- Softens contact between a wheeled tower's handle ring and doors or beds.
- The ring is an octagon of 18 mm square steel tube, 700 mm across its outer flats. A spoke, 12 mm wide and 18 high, runs from each corner to the tower's axis.
- Bumpers sit on both sides of every second corner. The end of each lies 10 mm along the tube's centre line from the corner.
- A detector in that corner reaches 390 mm from the axis and must not be the first thing to touch a wall.
- With bumpers on, the tower must pass an 800 mm opening, turned any way.
- The ring is welded shut before they are fitted, and worn ones are replaced on the ward.
- Impact: 43 kg at 1 m/s.
- 2,400 a year, wiped wet, in UV-C light.

A closed, welded ring means that the sleeve has to open. I mould it in integral-skin silicone foam, since polyurethane would chalk and crack in the UV-C light. It has a 2 mm slit along one side, and I spring it over the tube from outside, with the slit facing inward. The hole is 16 mm square for the 18 mm tube, so it grips and can't rotate.

The diameter is 76 mm, which puts 29 mm of foam outside the tube. Stopping 21.5 J in half of that takes about 1.5 kN on average; the foam's grade has to be tested for it. The tower then measures 758 mm across flats and 793 mm at its widest. At 84 mm diameter it would already touch an 800 mm frame.

The length is 68 mm, with edges rounded to 18 mm. A flat wall across the corner touches the pair at 395 mm from the axis, before the detector. That is less than 5 mm ahead of it, and stopping in 5 mm would take 4.3 kN, so at 1 m/s the wall goes on to strike the detector. I ask the designer of its mount to let it yield 10 mm toward the axis, and spring back, before the tower is made. Its head is 10 mm across and stands 6 mm off the spoke's end, so it has to sink 4 mm into a mouth that is only 9 mm wide inside. I ask the spoke's designer to bore that out to 10.5 mm, 5 mm deep, once the ring is welded, which leaves 0.75 mm of wall on each side. The mount's flange, 6 mm thick, has to let the head through and flatten to 4 mm.

The four corners between get a pair too. Left bare, they would meet a flat wall with steel at 378 mm from the axis, where the other bumpers reach only 320 mm. The added pair touches the wall 17 mm ahead of the steel, more than the 14.5 mm of squeeze that the stop takes. That is eight more bumpers per tower, sixteen in all, from the same mould, which then makes 4,800 a year instead of 2,400. It leaves 126 mm of each side for the hands, and the tower gets no wider.

Each end has a slanted cut, 13 mm wide, for the spoke. With both ends cut, it goes on either way round, left or right of a corner.

CAD program (build123d, mm):

```python
"""Bumper. A foam sleeve along z; it is opened at its slit, toward +y, put over the ring and pushed up to its neighbour. Sixteen go on a ring, one at each end of every side."""

from build123d import *

SIDES = 8
STEP = 360 / SIDES
RING_TUBE = 18
TUBE_R = 2
SPOKE_W = 12
BUMPER_D, BUMPER_L, BUMPER_EDGE, BUMPER_FROM = 76, 68, 18, 10
BUMPER_SLIT, BUMPER_GRIP = 2, 2


def level(z):
    return Pos(0, 0, z)


with BuildPart() as bumper:
    Cylinder(BUMPER_D / 2, BUMPER_L)
    fillet(bumper.edges().filter_by(GeomType.CIRCLE), BUMPER_EDGE)
    with BuildSketch():
        RectangleRounded(RING_TUBE - BUMPER_GRIP, RING_TUBE - BUMPER_GRIP, TUBE_R)
        Rectangle(BUMPER_SLIT, BUMPER_D, align=(Align.CENTER, Align.MIN))
    extrude(amount=BUMPER_L, both=True, mode=Mode.SUBTRACT)
    with Locations(*[level(end * (BUMPER_L / 2 + BUMPER_FROM)) * Rot(-end * STEP / 2, 0, 0) for end in (-1, 1)]):
        Box(RING_TUBE + 1, 2 * BUMPER_D, SPOKE_W + 1, mode=Mode.SUBTRACT)  # room for the spoke

result = bumper.part
```
